This ring closes the front end of a servo motor's stator and centres the front housing on it. Datum: the stack's front face and the motor axis.

- The stack is 120 mm square, with its corners cut back to 38.5 mm from the centre lines. The ring stays within that outline and is at most 12 mm long, less its register.
- Two 5 mm spring pins stand 7.5 mm out of the stack, at (32, 53.5) and (-32, -53.5).
- Four M5 tie screws pass at (±53.5, ±32), each clamping with 5 kN.
- The front housing has a socket of 112 mm, 5.4 mm deep, sealed by a 109 × 1.5 O-ring.
- Taped winding ends reach a radius of 52.3 mm and pass right through. Resin fills the space round them.
- The register has to run true to the stator's bore within 0.03 mm. Peak torque is 7.05 Nm.
- IP54; 5,000 a year.

The ring has to register a housing, hold two pins and let the winding through. It is die cast in A380, because its inside follows the square outline and would be slow to mill.

A length of 9 mm takes the pins' 7.5 mm. The 107 mm bore leaves 1.2 mm of resin round the winding. Behind a 4 mm shelf the inside opens to 110 mm, and bays reach out toward the four flats. Without them the wall behind each flat would grow from 5 mm at its middle to almost 12 mm near the lobes, and freeze porous there; with them it is 4 mm.

The spigot is 111.94 mm in diameter and 5 mm long. Its groove leaves the O-ring 1.15 mm of its 1.5, a squeeze of 23%. Spigot and joint face are turned last, on the potted stator from a mandrel in its bore, so that errors of casting and pinning drop out. Tie holes are 5.5 mm wide and leave the centring to the spigot.

The model, in build123d:

```python
"""Front stator ring."""

import functools
from build123d import *

FRAME = 120
RELIEF = 38.5  # the corners are cut back to here, for the heads of the mounting bolts
RELIEF_R = 10
EDGE_R = 1.2
FRONT_RING_L = 9
DRAFT = 0.75  # outer faces of the die castings
LEAD_IN = 0.5
SPIGOT_D, SPIGOT_L, SPIGOT_PLAY = 112, 5, 0.06
RING_BORE, RING_CAVITY_D, RING_WALL, RING_SHELF = 107, 110, 4, 4
BAY_W, BAY_R = 53, 3.5  # the rings' insides reach into the lobes
CAVITY_DRAFT = 1.5
GROOVE_D, GROOVE_W, GROOVE_AT = 109.7, 2, 1.3
LOBE_FAR, LOBE_NEAR = 53.5, 32  # screws and pins lie in the eight lobes beside the corner reliefs
TIE_D = 5
PIN_D = 5
CLEARANCE = {2.5: 2.9, 3: 3.4, 4: 4.5, 5: 5.5}
CORNERS = [(1, 1), (-1, 1), (-1, -1), (1, -1)]
TIE_SPOTS = [(i * LOBE_FAR, j * LOBE_NEAR) for i, j in CORNERS]
PIN_SPOTS = [(i * LOBE_NEAR, j * LOBE_FAR) for i, j in CORNERS]


def half_section(*corners):
    """A section to revolve about Z. A corner is (radius, z), or (radius, z, fillet)."""
    with BuildSketch(Plane.XZ) as section:
        Polygon(*[corner[:2] for corner in corners], align=None)
        for r, z, size in (corner for corner in corners if len(corner) == 3):
            fillet(section.vertices().sort_by_distance((r, z, 0))[0], size)
    return section.sketch


@functools.cache
def body_outline():
    """The square with relieved corners that every section of the body has."""
    with BuildSketch() as outline:
        Rectangle(FRAME, FRAME)
        with GridLocations(2 * RELIEF + FRAME, 2 * RELIEF + FRAME, 2, 2):
            RectangleRounded(FRAME, FRAME, RELIEF_R, mode=Mode.SUBTRACT)
        fillet([v for v in outline.vertices() if max(abs(v.X), abs(v.Y)) > FRAME / 2 - EDGE_R], EDGE_R)
    return outline.sketch


def spigot():
    """The male half of a housing joint, with its O-ring groove, from z = 0 up."""
    r, floor = (SPIGOT_D - SPIGOT_PLAY) / 2, GROOVE_D / 2
    with BuildPart() as ring:
        revolve(half_section((RING_BORE / 2, 0), (r, 0), (r, GROOVE_AT), (floor, GROOVE_AT), (floor, GROOVE_AT + GROOVE_W), (r, GROOVE_AT + GROOVE_W),
                             (r, SPIGOT_L - LEAD_IN), (r - LEAD_IN, SPIGOT_L), (RING_BORE / 2, SPIGOT_L)), Axis.Z)
    return ring.part


def ring_room(length, top_bay=BAY_W):
    """The drafted inside of a stator ring, from the stack at z = 0 up to the shelf under its spigot."""
    with BuildPart() as room:
        with BuildSketch() as mouth:
            Circle(RING_CAVITY_D / 2)
            RectangleRounded(FRAME - 2 * RING_WALL, BAY_W, BAY_R)
            RectangleRounded(BAY_W, FRAME / 2 - RING_WALL, BAY_R, align=(Align.CENTER, Align.MAX))
            RectangleRounded(top_bay, FRAME / 2 - RING_WALL, BAY_R, align=(Align.CENTER, Align.MIN))
        extrude(amount=length - RING_SHELF, taper=CAVITY_DRAFT)
        fillet(room.edges().group_by(Axis.Z)[-1], 0.6)
    return room.part


def front_ring_room():
    return ring_room(FRONT_RING_L)


length = FRONT_RING_L
room = front_ring_room()

with BuildPart() as ring:
    extrude(body_outline(), length, taper=DRAFT)
    add(room, mode=Mode.SUBTRACT)
    with Locations((0, 0, length)):
        add(spigot())
    Hole(RING_BORE / 2)
    with Locations(*TIE_SPOTS):
        Hole(CLEARANCE[TIE_D] / 2)
    with Locations(*PIN_SPOTS):
        Hole(PIN_D / 2)

result = ring.part
```
